Two rails carry a 109 kg belt-drive motor, one on each side of its centre plane; measured from that plane, the aluminium housing rests 11 mm above the floor on a land 16 mm wide centred at 63 mm and a rib 5 mm wide centred at 41 mm; the housing is 290 mm long, another rib fills the room inward of 32 mm and a cover sheet stands on the rail from 128 to 130 mm. The rear shield seats on the housing's rear end and reaches down to 2 mm above the floor. The land has M8 tapped holes 133 mm from the housing's rear end and 100 mm to either side of that; the machine bed takes M10 bolts at 108 mm, 117 mm to either side of the middle hole. With the belt pulling upward at peak torque, an end bolt must hold down 3.8 kN, in a 40 °C hall with dust and water jets, and 4,000 rails are needed a year.

The section is the same all along, so the rail is sawn from a 6061-T6 extrusion, drilled in a jig and powder coated. It is 11 mm thick, which the housing's height fixes, and 265 mm long, with its middle at the middle M8 hole and its rear end 0.5 mm short of the housing's. At 266 mm it would end level with the housing and leave no gap to the rear shield: the powder coat alone, or a cut slightly long, would hold the shield off its seat. The front end is 0.5 mm shorter too, since the same rail is turned round for the other side.

The bolt sits 45 mm outside the M8 screws and tries to tip the rail. Its inner part therefore runs under the rib at 41 mm: the screws then carry 3.8 × 67/22 = 11.6 kN. Tipping on the land's edge would make that 3.8 × 53/8 = 25 kN. A 3 mm lip beside the rib guides the rail into line.

At the screw row, 171 N·m acts on about 42.5 mm of net width: 171,000/(42.5 × 11²/6) = 200 MPa, against a yield of about 240. The M8 holes are countersunk 18.4 mm from below, so the sole stays flat. The outer edge at 130.5 mm supports the cover sheet.

The model, in OpenSCAD:

```openscad
// Foot rail. Its sole is y = 0.

$fn = 96;
eps = 0.01;

HALF = 130;  // from the motor's centre plane to the cover sheet's outer face
CLEAR_8 = 9;
S_FOOT = 62;
S_REAR = 328;
FOOT_T = 11;
FOOT_INNER = 33.5;
FOOT_LAND = 63;
FOOT_HEEL = 41;
FOOT_HEEL_W = 5;  // the rib that the rail's inner edge bears on when the belt lifts the motor
FOOT_L = S_REAR - S_FOOT;
FOOT_GAP = 0.5;  // each end stops this far short, to keep the rail off the rear shield
FOOT_HOLE = 12;
FOOT_SPAN = 216;
FOOT_PITCH = 234;
FOOT_SCREWS = [-100, 0, 100];
FOOT_SINK = 18.4;

FOOT_LIP = FOOT_HEEL - FOOT_HEEL_W / 2 - 0.4;  // the lip guides the rail along the heel rib

module foot_section() {
    // plate
    hull() {
        translate([FOOT_INNER + 1, 1]) circle(r = 1);
        translate([HALF + 0.5 - 1, 1]) circle(r = 1);
        translate([HALF + 0.5 - 0.5, FOOT_T - 0.5]) circle(r = 0.5);
        translate([FOOT_INNER, FOOT_T - 1]) square(1);
    }
    // lip
    hull() {
        for (x = [FOOT_INNER + 1, FOOT_LIP - 1])
            translate([x, FOOT_T + 3 - 1]) circle(r = 1);
        translate([FOOT_INNER, FOOT_T - 2]) square([FOOT_LIP - FOOT_INNER, 1]);
    }
}

// A hole up through the sole
module hole(d) {
    rotate([-90, 0, 0])
        translate([0, 0, -eps]) cylinder(d = d, h = 20);
}

// A 90 degree countersunk hole, with its head in the sole
module countersunk_hole(d, sink) {
    hole(d);
    rotate([-90, 0, 0])
        translate([0, 0, -eps])
            cylinder(r1 = sink / 2 + eps, r2 = d / 2, h = (sink - d) / 2 + eps);
}

difference() {
    linear_extrude(height = FOOT_L - 2 * FOOT_GAP, center = true)
        foot_section();

    for (z = FOOT_SCREWS)
        translate([FOOT_LAND, 0, z]) countersunk_hole(CLEAR_8, FOOT_SINK);

    for (z = [-FOOT_PITCH / 2, FOOT_PITCH / 2])
        translate([FOOT_SPAN / 2, 0, z]) hole(FOOT_HOLE);
}
```
